- Closes the gap between a drone's floor plate and the plastic battery well that passes down through it. Below is wet; above are electronics.
- All outlines share one centre.
- Opening in the floor: 187 x 129 mm, corner radius 16.5.
- Well at the floor's top face: 182.8 x 124.8 mm, corner radius 14.4. It tapers downward by 0.75 degrees a side, to 180.8 x 122.8 mm at its lower end 75.5 mm below, and comes in from above, after the seal.
- Frame members on the floor limit the seal to 206 x 180 mm.
- No pressure, only splashes, hose water and vibration.
- 300 a year.

With about 2 mm of open gap all round, the seal has to bridge it and press sideways on the well. I use self-adhesive closed-cell EPDM sponge, 3 mm thick, die-cut as one ring. Strips would waste less sheet but leave joints at the corners.

The inner edge is 1.2 mm smaller than the well on every side, so the well squeezes it as it arrives. The well's narrow end enters first. It is already 0.2 mm a side larger than the seal's opening, and the taper builds the squeeze up from there over 75 mm of travel. The drag can still roll the lip under, so wet the well with soapy water before it goes in.

The ring is 9.2 mm wide. About 3.3 mm overhangs the opening, and 5.9 mm stays glued to the floor to resist the well's drag.

CAD program (build123d, mm):

```python
"""Well seal. Self-adhesive sponge on the floor plate, which closes round the battery well.
The outlines' common centre lies at x = 0, y = 2; z runs up from the floor's top face."""

import math
from build123d import *

TANK_TOP, NUT_HEAD = 341, 3
FLOOR_T, DECK_T, FRAME_GAP = 1.5, 1.2, 55
FLOOR_Z = TANK_TOP + NUT_HEAD
FRAME_Z = FLOOR_Z + FLOOR_T
DECK_Z = FRAME_Z + FRAME_GAP
DECK_TOP = DECK_Z + DECK_T
EDGE_SQUEEZE = 1.2
SPONGE_W = 8
GASKET_T = 3
WELL_Z = DECK_TOP + FRAME_GAP
BATTERY_Y, BATTERY_W, BATTERY_L, BATTERY_R = 2, 178, 120, 12
BATTERY_Z = 272
BATTERY_FRONT = BATTERY_Y + BATTERY_L / 2
WELL_WALL = 2
WELL_DRAFT = 0.75
WELL_PLAY = 1.2
PACK_DRAFT = 0.55


def tan(degrees):
    return math.tan(math.radians(degrees))


PACK_TAPER = (WELL_Z - BATTERY_Z) * tan(PACK_DRAFT)


def outline(corners, inset=0.0):
    """A face from corners (x, y, radius), given counter-clockwise, with every side moved inward by inset."""
    points = [Vector(c[0], c[1]) for c in corners]
    edges, ends = [], []
    for k, point in enumerate(points):
        a, b = (point - points[k - 1]).normalized(), (points[(k + 1) % len(points)] - point).normalized()
        turn = math.atan2(a.cross(b).Z, a.dot(b))
        inward = Vector(-(a + b).Y, (a + b).X).normalized()
        point = point + inward * inset / math.cos(turn / 2)
        radius = corners[k][2] - math.copysign(1, turn) * inset if len(corners[k]) > 2 else 0
        reach = max(radius, 0) * math.tan(abs(turn) / 2)
        ends.append((point - a * reach, point + inward * math.copysign(radius, turn) * (1 / math.cos(turn / 2) - 1), point + b * reach))
    for (start, middle, end), (following, _, _) in zip(ends, ends[1:] + ends[:1]):
        if (end - start).length > 1e-6:
            edges.append(Edge.make_three_point_arc(start, middle, end))
        if (following - end).length > 1e-6:
            edges.append(Edge.make_line(end, following))
    return Face(Wire(edges))


def oblong(x0, y0, x1, y1, radius, inset=0.0):
    return outline([(x0, y0, radius), (x1, y0, radius), (x1, y1, radius), (x0, y1, radius)], inset)


def battery_plan(grow=0.0):
    return oblong(-BATTERY_W / 2, BATTERY_Y - BATTERY_L / 2, BATTERY_W / 2, BATTERY_FRONT, BATTERY_R, -grow)


wall = WELL_PLAY - PACK_TAPER + WELL_WALL + (FRAME_Z - BATTERY_Z) * tan(WELL_DRAFT)
with BuildPart() as seal:
    with BuildSketch():
        add(battery_plan(wall + SPONGE_W))
        add(battery_plan(wall - EDGE_SQUEEZE), mode=Mode.SUBTRACT)
    extrude(amount=GASKET_T)

result = seal.part
```
